Pupils dig cereal and beads from a table with a small model excavator, and this is the front strip of its bucket, the one that cuts into the heap. It spans two 3 mm side plates, with their inner faces 40 mm apart. Each plate has a slot of 5.9 x 2.9 mm, centred 12.5 mm from the corner where the strip meets the bucket's floor. Ahead of the strip there is nothing to clear. The strongest joint can press the front edge against something hard with about 5 N, possibly all on one point. It should look like an excavator's bucket, not be sharp to the touch, and go in without glue. One per kit, 10,000 a year.

The front edge gets teeth, for looks and to part the heap. Eight teeth at a 5 mm pitch fill the 40 mm between the side plates. They are 4.5 mm high and end in flats 0.6 mm wide, so there are no needle points.

One tooth may take the whole 5 N at its tip. At its 5 mm wide root that is 5 x 4.5 / 7.5 mm³ = 3 MPa, which 3 mm plywood carries. Laser cutting makes the teeth and the outline together, and the sheet's thickness suits the slots.

Behind the teeth the strip is 24.5 mm long, centred on the slots, which leaves 0.25 mm free at the floor corner. Its tabs, 6 x 3 mm, are 0.1 mm larger than the slots each way and hold by friction. They run through the side plates and end flush, 46 mm overall, with 0.4 mm chamfers as a lead-in.

CAD program (CadQuery, mm):

```python
"""Bucket lip."""

import cadquery as cq

T = 3  # plywood
LEAD_IN = 0.4  # chamfer on the tabs' corners
BUCKET_W = 46
LIP_W = 25
SLAT_TAB, SLAT_GAP = 6, 0.5
TEETH, TOOTH_H, TOOTH_LAND = 8, 4.5, 0.6


def tab(width, height):
    """A tongue with lead-ins at its corners; it may run through a plate and stand out at both sides."""
    return cq.Workplane("XY").rect(width, height).extrude(T).edges("|Z").chamfer(LEAD_IN)


pitch = (BUCKET_W - 2 * T) / TEETH
half_w = (BUCKET_W - 2 * T) / 2
half_h = (LIP_W - SLAT_GAP) / 2

outline = [(half_w, half_h), (half_w, -half_h), (-half_w, -half_h)]
for i in range(TEETH):
    x = (i - (TEETH - 1) / 2) * pitch
    outline += [
        (x - pitch / 2, half_h),
        (x - TOOTH_LAND / 2, half_h + TOOTH_H),
        (x + TOOTH_LAND / 2, half_h + TOOTH_H),
    ]

lip = cq.Workplane("XY").polyline(outline).close().extrude(T).union(tab(BUCKET_W, SLAT_TAB))

result = lip
```
